Inside a robot gripper a small gear motor drives a lead screw. This part anchors the motor to the gripper's two-part body.

Take the centre of the motor's front face as datum. The motor is 22 mm across with two M2 threads 8.5 mm either side of the axis, and a 6 mm screw turns through the middle. The body offers a seat on each side, from 11.5 to 17 mm off the axis and 12 mm high. We will mill the seats' slots to suit your thickness. Ahead of the motor, a travelling nut comes within 6 mm of its face, and the M2 screw heads, 2 mm high, must fit in that space too. The lead screw pushes or pulls with up to 450 N. Dry indoor use, 1,500 a year.

Thickness settles this part. With 2 mm of screw head in a 6 mm gap, it must stay under 4 mm. I take 3 mm, which leaves 1 mm to the nut.

For strength, half of 450 N acts at each motor screw, 5.75 mm from the middle of its seat: 225 × 5.75 = 1,294 N mm. The weakest section is at the centre hole, where 11.9 − 7 = 4.9 mm of height remains. The stress is 1,294 × 6 / (4.9 × 3²) = 176 MPa, below the roughly 205 MPa at which 304 sheet yields. At 2 mm it would be 396 MPa.

So it is a laser-cut blank, 34 x 11.9 mm, caught in the slots when the body halves close. The 7 mm hole clears the turning screw, and two 2.4 mm holes take the M2 screws. No bends or threads are needed.

CAD program (FreeCAD, mm):

```python
"""Motor plate."""

import FreeCAD as App
import Part
from FreeCAD import Vector

CLEAR = {2: 2.4, 2.5: 2.9, 3: 3.4, 4: 4.5, 5: 5.5}
LUG_Z = 12
MOTOR_PLATE_T = 3
MOTOR_PLATE_Y = 17
MOTOR_SCREWS = 8.5

width = LUG_Z - 0.1
plate = Part.makeBox(2 * MOTOR_PLATE_Y, width, MOTOR_PLATE_T, Vector(-MOTOR_PLATE_Y, -width / 2, 0))

holes = [Part.makeCylinder(3.5, MOTOR_PLATE_T + 2, Vector(0, 0, -1))]
for x in (-MOTOR_SCREWS, MOTOR_SCREWS):
    holes.append(Part.makeCylinder(CLEAR[2] / 2, MOTOR_PLATE_T + 2, Vector(x, 0, -1)))

result = plate.cut(holes)
Part.show(result)
```
